This cap closes the back of a small stepper motor and centres the rotor's rear bearing; the rotor's air gap is only 0.06 mm. Depths run outward from the stator's end face.

- Stator: 42 mm square, corners ground to a 49.98 circle.
- Bearing 16 x 5, sliding, 0 to 5 deep; behind it a wave washer, 1 high.
- Four M3 tie screws on a 31 square, 0.8 kN each; heads 5.6 x 2.4, seated 5.5 deep.
- Octagonal winding insulator, 39 across, 4.2 deep.
- Ring board, 34.9 outside, 22 inside, 4.5 to 5.5 deep; pins reach 5.8. Its tongue, 13.7 wide, extends 24.5 from the axis and needs support. Solder tails there span 10.5 and reach 21.3 out.
- Socket hood above the tongue: 16.5 wide, narrowing 3 degrees a side, 5.4 deep.

The shaft's end must be reachable from behind. 30,000 a year.

The pockets, boss and ledge suit die casting in A380 at 30,000 a year; only the fits and the screw holes are machined.

The air gap rules the machining. The 50 mm corner lips, 1 mm high, and the 16.01 mm bearing seat are bored from the open side in one clamping, so they share an axis. The seat is 6 mm deep: 5 for the bearing and 1 for the wave washer. A hole of about 11 mm behind it lets an anvil reach the shaft.

An octagonal pocket, 39.7 across at its mouth and 4.5 deep, clears the insulator and leaves about 1.1 mm of wall at the flats. A 35.8 mm well goes on to 6.8, 1 mm beyond the pins.

On the socket side a ledge reaches 25 mm from the axis and carries the board's tongue. A well 12.6 wide in it clears the tails. The window above tapers 3 degrees like the hood, leaving 0.1 a side. The screw heads sink into 2.5 mm recesses.

The model, in FreeCAD:

```python
"""Rear cap."""

import FreeCAD as App
import Part
from FreeCAD import Vector
from math import atan2, cos, pi, radians, sin, sqrt, tan

FRAME = 42
CAP_CORNER_D, STATOR_CORNER_D = 54.5, 50
REAR_H = 8
LIP = 1
LEDGE_W, LEDGE_OUT, LEDGE_H = 16.4, 4, 2.5
HOOD_W = 16.5
HOOD_GAP = 0.1
TAIL_WELL_W = 12.6
TAIL_WELL_OUT = 2
WINDOW_W = HOOD_W + 3 * HOOD_GAP
TIE_PITCH = 31
SLIP = 0.01
LEAD_IN = 0.2
DRAFT, CORE_DRAFT, STOCK, CAST_R = 1, 3, 0.4, 0.8  # die castings
POCKET_AF = 39.8
REAR_POCKET = 4.5
WELL_D = 35.8
WELL_DEPTH = 6.8
BOSS_D, SHAFT_HOLE = 20, 11
M3_CLOSE = 3.2
HEAD_D = 6.2
HEAD_DEPTH = 2.5
POLES = 8
HEADER_L = 6
BEARING_D = 16
BEARING_W = 5
WAVE_FITTED = 1
SEAM = 0.15
TIE_HOLES = [(x * TIE_PITCH / 2, y * TIE_PITCH / 2) for x, y in ((1, 1), (-1, 1), (-1, -1), (1, -1))]


def disc(d, z0, z1, x=0, y=0):
    """A round boss or hole between two heights."""
    return Part.makeCylinder(d / 2, z1 - z0, Vector(x, y, z0))


def drafted(d, z0, z1, x=0, y=0):
    """A boss or cored hole with draft, d across at z0 and narrowing toward z1."""
    length = abs(z1 - z0)
    return Part.makeCone(d / 2, d / 2 - length * tan(radians(CORE_DRAFT)), length,
                         Vector(x, y, z0), Vector(0, 0, z1 - z0))


def countersink(d, z0, z1):
    """A 90 degree cone, d across at z0 and narrowing toward z1."""
    length = abs(z1 - z0)
    return Part.makeCone(d / 2, d / 2 - length, length, Vector(0, 0, z0), Vector(0, 0, z1 - z0))


def outline_wire(arcs, z, inset=0):
    """A closed outline of arcs (x, y, radius, start, end) joined by lines; clockwise arcs are inner corners."""
    points = []
    for x, y, r, start, end in arcs:
        r += -inset if end > start else inset
        points.append([Vector(x + r * cos(a), y + r * sin(a), z) for a in (start, (start + end) / 2, end)])
    edges = []
    for arc, following in zip(points, points[1:] + points[:1]):
        edges.append(Part.Arc(*arc).toShape())
        if arc[2].distanceToPoint(following[0]) > 1e-6:
            edges.append(Part.LineSegment(arc[2], following[0]).toShape())
    return Part.Wire(edges)


def tapered(arcs, z0, z1, draft):
    """An outline extruded from z0 to z1, narrowing by the draft angle."""
    inset = (z1 - z0) * tan(radians(draft))
    return Part.makeLoft([outline_wire(arcs, z0), outline_wire(arcs, z1, inset)], True, True)


def around(arcs, count):
    """Repeats arcs round the z axis."""
    turned = []
    for i in range(count):
        t = 2 * pi * i / count
        for x, y, r, start, end in arcs:
            turned.append((x * cos(t) - y * sin(t), x * sin(t) + y * cos(t), r, start + t, end + t))
    return turned


def frame_outline(corner_d):
    x = FRAME / 2 - 1
    y = sqrt((corner_d / 2 - 1) ** 2 - x ** 2)
    a = atan2(y, x)
    return around([(x, y, 1, 0, a),
                   (0, 0, corner_d / 2, a, pi / 2 - a),
                   (y, x, 1, pi / 2 - a, pi / 2)], 4)


def octagon(apothem):
    x = apothem - 1
    return around([(x, x * tan(pi / POLES), 1, 0, 2 * pi / POLES)], POLES)


def rounded_rectangle(x0, x1, width, r):
    y = width / 2 - r
    return [(x1 - r, y, r, 0, pi / 2),
            (x0 + r, y, r, pi / 2, pi),
            (x0 + r, -y, r, pi, 3 * pi / 2),
            (x1 - r, -y, r, 3 * pi / 2, 2 * pi)]


def well_outline():
    """A round well with a tail toward -x."""
    r, y = WELL_D / 2, TAIL_WELL_W / 2
    tail = -FRAME / 2 - TAIL_WELL_OUT + 1
    inner = 0.01  # the inner corners are all but sharp at the mouth and grow with the draft
    x = -sqrt((r + inner) ** 2 - (y + inner) ** 2)
    a = atan2(y + inner, -x)
    return [(tail, y - 1, 1, pi / 2, pi),
            (tail, 1 - y, 1, pi, 3 * pi / 2),
            (x, -y - inner, inner, pi / 2, a),
            (0, 0, r, a - pi, pi - a),
            (x, y + inner, inner, -a, -pi / 2)]


def cap_casting(height, pocket):
    """The drafted shell and its octagonal pocket. The stack's seat is z = 0, the outer face z = height."""
    outline = frame_outline(CAP_CORNER_D)
    draft = radians(DRAFT)
    inset = (LIP + height) * tan(draft)
    cap = Part.makeLoft([outline_wire(outline, -LIP),
                         outline_wire(outline, height - SEAM * cos(draft), inset - SEAM * sin(draft)),
                         outline_wire(outline, height, inset + SEAM)], True, True)
    return cap.cut(tapered(octagon(POCKET_AF / 2), -LIP, pocket, CORE_DRAFT))


def round_floors(cap, *heights):
    """Fillets the floors of cast pockets."""
    return cap.makeFillet(CAST_R, [e for e in cap.Edges
                                   if any(abs(e.CenterOfMass.z - z) < 0.01 for z in heights)])


def bearing_boss(cap, floor, depth, height):
    cap = cap.fuse(drafted(BOSS_D + 2 * STOCK, WELL_DEPTH, -STOCK))
    cap = cap.cut(drafted(BEARING_D - 2 * STOCK, -STOCK, depth - STOCK)).removeSplitter()
    cap = round_floors(cap, floor, depth - STOCK)
    return cap.cut(drafted(SHAFT_HOLE + STOCK, depth - STOCK, height))


def bore_seats(cap, depth):
    """The lips round the stack and the sliding seat of bearing 625, each with its lead-in."""
    for d, mouth, floor in ((STATOR_CORNER_D, -LIP, 0), (BEARING_D + SLIP, 0, depth)):
        cap = cap.cut(disc(d, mouth, floor))
        cap = cap.cut(countersink(d + 2 * LEAD_IN, mouth, floor))
    return cap


def window_wire(z, inset):
    x0, x1 = -FRAME / 2 - HEADER_L + inset, -FRAME / 2 + HEADER_L - inset
    y = WINDOW_W / 2 - inset
    return Part.makePolygon([Vector(x0, -y, z), Vector(x1, -y, z), Vector(x1, y, z),
                             Vector(x0, y, z), Vector(x0, -y, z)])


def rear_cap_casting():
    ledge = REAR_H - LEDGE_H
    cap = cap_casting(REAR_H, REAR_POCKET)
    # ledge under the socket
    shelf = rounded_rectangle(-FRAME / 2 - LEDGE_OUT, -FRAME / 2 + LEDGE_OUT, LEDGE_W, 0.5)
    cap = cap.fuse(tapered(shelf, ledge, REAR_H, DRAFT)).removeSplitter()
    # window, which the socket's hood fills
    inset = (LIP + ledge) * tan(radians(CORE_DRAFT))
    window = Part.makeLoft([window_wire(-LIP, 0), window_wire(ledge, inset)], True, True)
    cap = cap.cut(window).removeSplitter()
    # well under the board's copper
    cap = cap.cut(tapered(well_outline(), REAR_POCKET, WELL_DEPTH, CORE_DRAFT))
    cap = bearing_boss(cap, WELL_DEPTH, BEARING_W + WAVE_FITTED, REAR_H)
    for x, y in TIE_HOLES:
        cap = cap.cut(drafted(HEAD_D, REAR_H, REAR_H - HEAD_DEPTH, x, y))
    return cap


cap = bore_seats(rear_cap_casting(), BEARING_W + WAVE_FITTED)
for x, y in TIE_HOLES:
    cap = cap.cut(disc(M3_CLOSE, -LIP - 1, REAR_H + 1, x, y))

result = cap
Part.show(result)
```
